Give the driven wheel of an electric barrow its tread and sidewalls. The carcass exists: two nylon plies, 1.6 mm thick, round two bead wires, with its crown at about radius 186. Your rubber goes over it.

The rim is the usual one for 4.00-8: 202 mm bead seat, 60 mm between the flanges, lip 223 mm across, 4 mm radius in the flange's corner. A tube holds 2.5 bar.

The wheel carries 2,450 N and pulls up to 396 N at the ground, mostly on soil, grass and wet yards, sometimes on paving. Mud should fall out of the tread by itself. The fork's legs stand 79 mm either side of the middle, and the tray clears a wheel 450 mm across. Volume is 5,000 a year.

Grip on soil comes from tall bars with open ground between them. I put 11 lugs on each side, 11 mm high at the crown, which makes the tyre 404 mm across and 110 wide over the lugs.

The two sides are staggered by half a pitch and every lug runs past the middle, so on paving the wheel passes from one lug to the next with hardly a drop between them. Their main flanks slope about 19°, which lets mud fall out and the mould's segments draw back.

Natural rubber is pressed and cured straight onto the carcass. About 5 mm covers the plies at the crown. The bead's heel is bevelled by 4 mm, so that it clears the radius in the rim's corner and seats fully. A pocket in each shoulder, pitted bands and thin sidewall rings complete the surface. Six 2 mm vents go with each lug on both sides, since vents on one side only would leave air trapped in the other side's lugs. The second side's are mirrored and turned by half a pitch, as its lugs are. The vent whiskers reach 70 mm from the middle on either side and clear the fork's legs by 9 mm.

The part in CadQuery (millimetres):

```python
"""Tyre. Tread and sidewalls: the rubber that is cured onto the carcass."""

import math
import cadquery as cq

BEAD_R = 101
BEAD_Z = 30  # half the width between the flanges
BEAD_W = 11
HEEL_R = 4  # radius in the rim's corner; the bead's heel is bevelled by as much
LIP_R = 111.5
AXLE_END = -109
MID = -AXLE_END  # only a length well beyond half the tyre's width; the middle plane is z = 0
TYRE_D = 404
SIDEWALL = [(113.5, 36), (124, 43), (137, 50), (150, 53.5), (163, 52), (169, 49.7), (174, 46.5)]  # three arcs
TREAD_FLOOR = [SIDEWALL[-1], (183, 36), (187, 22)]
CENTRE_BAND = [(189, 21), (191, 0)]
TYRE_INSIDE = [(BEAD_R, BEAD_Z - BEAD_W), (108, 21.5, 15), (143, 50, 35), (178, 44, 24), (185, 0, 80)]
CARCASS_T = 1.6
TURN_UP = [(BEAD_R, 24.5), (113.5, 27.7)]  # the plies round each bead wire
SIDE_RINGS, SIDE_RING_R = [(117.5, 38.7), (124, 43), (144, 52.5), (150, 53.4)], 0.8
LUGS = 11  # a side
LUG_ROOT, LUG_SHOULDER, LUG_CROWN = (151.5, 53.9), (188, 55), (199, 28)
LUG_FLARE = 0.34  # flanks slope about 19 degrees
LUG_ROWS = [(57, 188, -10.5, 10.5, 0.24, 0.07), (42, 194, -7.5, 14, 0.3, 0.25), (24, 199, 3, 27, LUG_FLARE, LUG_FLARE), (6, 200, 18, 43, LUG_FLARE, LUG_FLARE),
            (-5, 200, 20, 46, LUG_FLARE, LUG_FLARE), (-11, 200, 23, 43, LUG_FLARE, LUG_FLARE)]  # height, crown radius, both flanks, their flare
POCKET, POCKET_DEPTH = [(159.5, -8), (183, -5), (183, 4.5), (159.5, 4)], 3
WHISKER_D, WHISKER_L, WHISKER_RISE, WHISKER_Y = 2, 22, 48, 8.5  # vent spew
SIDE_WHISKERS = [(129, 46, 2, 13), (141.5, 51.5, -5, 15), (141.5, 51.5, 5, 15), (120.8, 41, 16, 6)]  # radius, height, angle from a lug, length; on both sides they stand clear of the seam
KNURL_PITCH, KNURL_COLUMNS, KNURL_PIT, KNURL_DEPTH = 6, 18, 4, 1
TREAD_SEAM = -10  # where one pitch of the tread begins


def polar(r, angle, z=0):
    return cq.Vector(r * math.cos(math.radians(angle)), r * math.sin(math.radians(angle)), z)


def turn(angle):
    """A turn about the axle."""
    return cq.Location((0, 0, 0), (0, 0, 1), angle)


def both_sides(half):
    """An outline that is symmetric about the middle plane, from its upper half."""
    return [*half, *[(r, -z, *corner) for r, z, *corner in reversed(half) if z]]


def outline(points):
    """A closed wire through points; a third number rounds that corner."""
    face = cq.Face.makeFromWires(cq.Wire.makePolygon([cq.Vector(p[0], p[1], 0) for p in points], close=True))
    for x, y, *corner in points:
        if corner:
            nearest = min(face.Vertices(), key=lambda v: (v.Center() - cq.Vector(x, y, 0)).Length)
            face = face.fillet2D(corner[0], [nearest])
    return face.outerWire()


def lug_crown():
    return cq.Workplane("XZ").spline([LUG_SHOULDER, LUG_CROWN, (TYRE_D / 2, 0), (LUG_CROWN[0], -LUG_CROWN[1])])


def lug_flanks(row, x):
    """Where the two flanks of one row lie at x: they point at the axle and flare toward the root."""
    z, r, back, front, back_flare, front_flare = row
    aim = (back + front) / 2 / r
    return back + (aim + back_flare) * (x - r), front + (aim - front_flare) * (x - r)


def make_lug():
    inner, outer = LUG_ROOT[0] - 5, TYRE_D / 2 + 5
    rows = [
        cq.Wire.makePolygon([cq.Vector(x, lug_flanks(row, x)[side], row[0]) for x, side in ((inner, 0), (outer, 0), (outer, 1), (inner, 1))], close=True)
        for row in LUG_ROWS
    ]
    envelope = (
        lug_crown()
        .lineTo(LUG_ROOT[0], -LUG_CROWN[1])
        .lineTo(*LUG_ROOT)
        .close()
        .revolve(90, (0, 0), (0, 1))
        .rotate((0, 0, 0), (0, 0, 1), -45)
    )
    pocket = (
        cq.Workplane("XY", origin=(0, 0, LUG_SHOULDER[1] + 0.5))
        .polyline(POCKET)
        .close()
        .extrude(-POCKET_DEPTH, taper=15)
    )
    return cq.Workplane(obj=cq.Solid.makeLoft(rows)).intersect(envelope).cut(pocket).val()


def make_whiskers():
    """The vent spew that goes with one lug."""
    rise = math.radians(WHISKER_RISE)
    whiskers = [
        cq.Solid.makeCylinder(WHISKER_D / 2, WHISKER_L, cq.Vector(LUG_SHOULDER[0] - 3.5, y, LUG_SHOULDER[1] - 2), cq.Vector(math.cos(rise), 0, math.sin(rise)))
        for y in (-WHISKER_Y, WHISKER_Y)
    ]
    for r, z, angle, length in SIDE_WHISKERS:
        whiskers.append(cq.Solid.makeCylinder(WHISKER_D / 2, length + 2, polar(r, angle, z - 2)))
    return whiskers


def inside_lug(place):
    """How far a place lies within the first lug's flanks; negative outside them."""
    x, y, z = place.toTuple()[0]
    for upper, lower in zip(LUG_ROWS, LUG_ROWS[1:]):
        if lower[0] <= z <= upper[0]:
            share = (z - lower[0]) / (upper[0] - lower[0])
            back, front = lug_flanks([a + share * (b - a) for a, b in zip(lower, upper)], x)
            return min(y - back, front - y, z - LUG_ROWS[-1][0])
    return -MID


def knurl(meridian, keep):
    """Staggered diamond pits along a meridian, over one pitch of the tread, wherever keep(place) holds."""
    step, rows = 360 / LUGS / KNURL_COLUMNS, int(meridian.Length() / (KNURL_PITCH / 2))
    mouth = [polar(0.6 * KNURL_PIT, angle, 0.2 * KNURL_DEPTH) for angle in range(0, 360, 90)]
    tip = cq.Vector(0, 0, -KNURL_DEPTH)
    sides = [mouth, *[[a, b, tip] for a, b in zip(mouth, mouth[1:] + mouth[:1])]]
    pit = cq.Solid.makeSolid(cq.Shell.makeShell([cq.Face.makeFromWires(cq.Wire.makePolygon(side, close=True)) for side in sides]))
    places = []
    for row in range(1, rows):
        along = meridian.tangentAt(row / rows)
        seat = cq.Location(cq.Plane(meridian.positionAt(row / rows), along, cq.Vector(-along.z, 0, along.x)))
        places += [turn(TREAD_SEAM + (column + row % 2 / 2) * step) * seat for column in range(KNURL_COLUMNS)]
    return [pit.moved(place) for place in places if keep(place)]


def air_room():
    return outline(both_sides([(0, TYRE_INSIDE[0][1]), *TYRE_INSIDE]))


def carcass_outside(thick=CARCASS_T):
    """The section that the plies enclose, with the plies themselves."""
    return (
        cq.Sketch()
        .face(air_room().offset2D(thick)[0])
        .face(outline(both_sides(TURN_UP)))
        .rect(2 * BEAD_R, TYRE_D, mode="s")
        .clean()
    )


def casing_section():
    heel = [TYRE_INSIDE[0], (BEAD_R, BEAD_Z - HEEL_R), (BEAD_R + HEEL_R, BEAD_Z), (LIP_R, BEAD_Z), SIDEWALL[0]]
    wall = both_sides([*SIDEWALL, *TREAD_FLOOR[1:]])
    half = len(wall) // 2
    casing = cq.Workplane("XY").polyline(heel)
    for k in range(0, half - 1, 2):
        casing = casing.threePointArc(wall[k + 1], wall[k + 2])
    casing = casing.lineTo(*CENTRE_BAND[0]).threePointArc(*both_sides(CENTRE_BAND)[1:]).lineTo(*wall[half])
    for k in range(half, len(wall) - 1, 2):
        casing = casing.threePointArc(wall[k + 1], wall[k + 2])
    for point in both_sides(heel)[len(heel) + 1:]:
        casing = casing.lineTo(*point)
    return (
        cq.Sketch()
        .face(casing.close().val())
        .push(both_sides(SIDE_RINGS))
        .regularPolygon(SIDE_RING_R, 4)
        .clean()
    )


def tyre_pitch():
    pitch, lug, whiskers = 360 / LUGS, make_lug(), make_whiskers()
    floor = cq.Workplane("XZ").moveTo(*TREAD_FLOOR[0]).threePointArc(*TREAD_FLOOR[1:]).val()
    pits = knurl(lug_crown().val(), lambda p: inside_lug(p) > 0.8 * KNURL_PIT) + knurl(floor, lambda p: max(inside_lug(p), inside_lug(turn(-pitch) * p)) < -0.8 * KNURL_PIT)
    room = cq.Workplane("XZ").placeSketch(carcass_outside()).revolve(360, (0, 0), (0, 1))
    wedge = (
        cq.Workplane("XZ")
        .polyline([(1, -MID), (TYRE_D, -MID), (TYRE_D, MID), (1, MID)])
        .close()
        .revolve(pitch, (0, 0), (0, 1))
        .rotate((0, 0, 0), (0, 0, 1), TREAD_SEAM)
    )

    def far(shape, angle):
        return shape.mirror("XY").moved(turn(angle))

    def within(one):
        centre = one.Center()
        return 0.4 < math.degrees(math.atan2(centre.y, centre.x)) - TREAD_SEAM < pitch - 0.4

    def staggered(shapes):
        """Both sides' share of this pitch."""
        return [one for one in [*shapes, *[far(shape, angle) for shape in shapes for angle in (pitch / 2, -pitch / 2)]] if within(one)]

    segment = (
        cq.Workplane("XZ")
        .placeSketch(casing_section())
        .revolve(4 * pitch, (0, 0), (0, 1))
        .rotate((0, 0, 0), (0, 0, 1), -2 * pitch)
        .union(lug)
        .union(far(lug, pitch / 2))
        .union(far(lug, -pitch / 2))
        .cut(room)
        .intersect(wedge)
    )
    return segment.val().fuse(*staggered(whiskers)).cut(*staggered(pits))


segment = tyre_pitch()

ends = [polar(1, TREAD_SEAM + angle + 90) for angle in (0, 360 / LUGS)]
skin = cq.Shell.makeShell([face for face in segment.Faces() if all(abs(face.Center().dot(end)) > 1e-4 for end in ends)])

faces = [face for k in range(LUGS) for face in skin.copy().moved(turn(k * 360 / LUGS)).Faces()]
result = cq.Workplane(obj=cq.Solid.makeSolid(cq.Shell.makeShell(faces)))
```
